Background: a short double-acting air cylinder drives a gripper's cam. Heights are from the cap's inner face, on which the piston rests when down.
- Stroke 2.2 mm, then a stop on the end of a fixed collar, 11.4 mm across, which hangs down to height 7.3 mm.
- Bore 20 mm from 2.5 to 7.1 mm; above it a 19.6 mm well up to 11.3 mm.
- Air enters from the side through 1 mm holes at 0.75 and 10.7 mm, which must stay open.
- Rod: 6.99 mm, its end at height 3.5 mm, held by an M3×8 socket-head bolt from below. The cap has a recess for the head, 6.5 mm wide and 1.6 mm deep.
- To carry: piston O-ring 17×1.5, bolt O-ring 3.5×1, and a split flexible ring magnet 19×13.5×3 mm.
- Air at up to 0.6 MPa, so 188 N; 120 cycles a minute; 2,000 a year.

Everything here is round, so the piston is turned from 6061-T6, with rim, grooves, cup and rod socket in one chucking to keep them concentric. Hard anodising protects the faces that stop it.

An 11.9 mm cup swallows the collar. Its floor at 5.1 mm meets the collar's end after 2.2 mm. Below, a 10 mm hub, 1.3 mm high, rests on the cap and keeps the lower air hole open. Hub contact is about 45 mm², so 188 N would give only 4 MPa.

The disc is 19.85 mm across. Its seal groove, 17.4 mm at the bottom, squeezes the O-ring by 13 per cent. Above it the skirt drops to 19.2 mm to enter the well, and carries the magnet in a 3.1 mm groove. That leaves a 0.8 mm wall to the cup. The 8.7 mm height ends 0.4 mm below the well's roof when raised.

CAD program (CadQuery, mm):

```python
"""Piston. z = 0 is the hub's lower face, which rests on the cap's inner face when down.

RING_Z, CAP_Z, PISTON_Z and BORE_Z count from the gripper body's lower end instead, 5.1 mm below that face.
"""

from math import radians, tan
import cadquery as cq

BORE = 20
STROKE = 2  # of each finger, 4 across a pair
WEDGE = 45  # slope, to the axis, of the hooks on the cam that slide the gripper's fingers
ROD_D = 7
OVERTRAVEL = 0.2  # covers what the play takes from a loaded jaw
LIFT = round((STROKE + OVERTRAVEL) / tan(radians(WEDGE)), 1)
LEAD_IN = 0.3
EDGE = 0.2
RING_Z = 1.5
BORE_Z, GUIDE_D = 12.4, 11.4  # end of the bore, and of the collar that guides the rod
WELL_D = 19.6
SEAL_GROOVE_W = 1.9
RING_T = 1
CAP_Z = RING_Z + RING_T
CAP_T = 2.6
PISTON_Z, PISTON_D = CAP_Z + CAP_T, BORE - 0.15
HUB_D, HUB_H, LAND = 10, 1.3, 0.8  # the hub is the closed stop, and keeps the drilling open
CUP_D, CUP_Z = GUIDE_D + 0.5, BORE_Z - LIFT - PISTON_Z  # takes the collar; its floor is the open stop
SKIRT_D = WELL_D - 0.4  # the piston above its seal, which carries the magnet
PISTON_GROOVE_D, PISTON_GROOVE_Z = 17.4, HUB_H + LAND
MAGNET_BORE = 13.5
MAGNET_T = 3
MAGNET_GROOVE_Z, MAGNET_GROOVE_W = PISTON_GROOVE_Z + SEAL_GROOVE_W + LAND, MAGNET_T + 0.1
PISTON_H = MAGNET_GROOVE_Z + MAGNET_GROOVE_W + LAND
BOLT_HOLE, BOLT_POCKET, BOLT_SEAT_Z = 3.2, 6, 1.6
SOCKET_D, SOCKET_Z = ROD_D + 0.04, CUP_Z - 1.6  # the rod's pilot, with room for the coat
GLAND_D = 5.5
GLAND_DEPTH = 0.8

rim, skirt, hub, cup, socket = (d / 2 for d in (PISTON_D, SKIRT_D, HUB_D, CUP_D, SOCKET_D))

# Disc with a hub below and a skirt above; inside, the cup, the rod's pilot, the O-ring's gland and the bolt's seat
piston = (
    cq.Workplane("XZ")
    .polyline([
        (BOLT_POCKET / 2, 0), (hub, 0), (hub, HUB_H), (rim - LEAD_IN, HUB_H), (rim, HUB_H + LEAD_IN),
        (rim, MAGNET_GROOVE_Z - EDGE), (rim - EDGE, MAGNET_GROOVE_Z), (skirt, MAGNET_GROOVE_Z),
        (skirt, PISTON_H - LEAD_IN), (skirt - LEAD_IN, PISTON_H), (cup + LEAD_IN, PISTON_H), (cup, PISTON_H - LEAD_IN),
        (cup, CUP_Z), (socket + EDGE, CUP_Z), (socket, CUP_Z - EDGE), (socket, SOCKET_Z),
        (GLAND_D / 2, SOCKET_Z), (GLAND_D / 2, SOCKET_Z - GLAND_DEPTH), (BOLT_HOLE / 2, SOCKET_Z - GLAND_DEPTH),
        (BOLT_HOLE / 2, BOLT_SEAT_Z), (BOLT_POCKET / 2, BOLT_SEAT_Z),
    ])
    .close()
    .revolve(360, (0, 0, 0), (0, 1, 0))
)

# Grooves for the seal and the magnet
for d, z, width in ((PISTON_GROOVE_D, PISTON_GROOVE_Z, SEAL_GROOVE_W), (MAGNET_BORE, MAGNET_GROOVE_Z, MAGNET_GROOVE_W)):
    piston = piston.cut(cq.Workplane("XY").workplane(offset=z).circle(BORE / 2 + 1).circle(d / 2).extrude(width))

result = piston
```
